Between a nut and an O-ring we need a piece that keeps the ring in place without crushing it, however hard the nut is turned. It sits on the air side of a water tube's vacuum seal.

Datum: the outer end face of a steel boss, 28 mm across inside its chamfer. The boss has an 18.2 mm bore that widens to 20 mm over the last 2.5 mm. The ring rests on a lip 14 mm down and needs 4.8 mm of length. The copper tube is 12.7 mm and swings by 0.4 degrees as the pump warms; it must not rub. The nut is 28.5 mm inside, with a floor that has a 16 mm hole and sits 3 mm above the datum when tight.

Room temperature to warm, some water drips. 200 a year.

The nut's force has to end in the boss, not in the rubber. So the follower has a head that lands on the boss's end face, and a nose that stops short of the ring.

The nose reaches 14 − 4.8 = 9.2 mm into the bore, which leaves the ring its full 4.8 mm. At 18.0 mm across it has 0.2 mm of play. The head is 27 mm across and 3 mm thick. It fits inside the nut and spans the 20 mm mouth with a seat about 3.5 mm wide all round.

A 13.5 mm hole leaves 0.4 mm round the tube. The follower's outer end is about 15 mm from the ring, where a swing of 0.4 degrees moves the tube by 0.1 mm, so it stays clear.

I turn it from C360 brass bar: it cuts fast, does not rust, and will not seize against steel. Its lead does no harm on the air side.

CAD program (build123d, mm):

```python
"""Follower. z = 0 is the outer end of its head and the nose points to -z; the boss's end face, the datum, is at z = -3."""

from build123d import *

PLAY = 0.2
GLAND_L = 40
GLAND_NECK = 13.5
GLAND_FLOOR = 26
GLAND_BORE = 18.2
GLAND_W = 4.8
FOLLOWER_D, FOLLOWER_HEAD = GLAND_BORE - PLAY, (27, 3)  # its head seats on the boss
FOLLOWER_TOP = GLAND_L + FOLLOWER_HEAD[1]
FOLLOWER_L = FOLLOWER_TOP - GLAND_FLOOR - GLAND_W
DOWN = (Align.CENTER, Align.CENTER, Align.MAX)

with BuildPart() as follower:
    Cylinder(FOLLOWER_D / 2, FOLLOWER_L, align=DOWN)
    Cylinder(FOLLOWER_HEAD[0] / 2, FOLLOWER_HEAD[1], align=DOWN)
    Hole(GLAND_NECK / 2)

result = follower.part
```
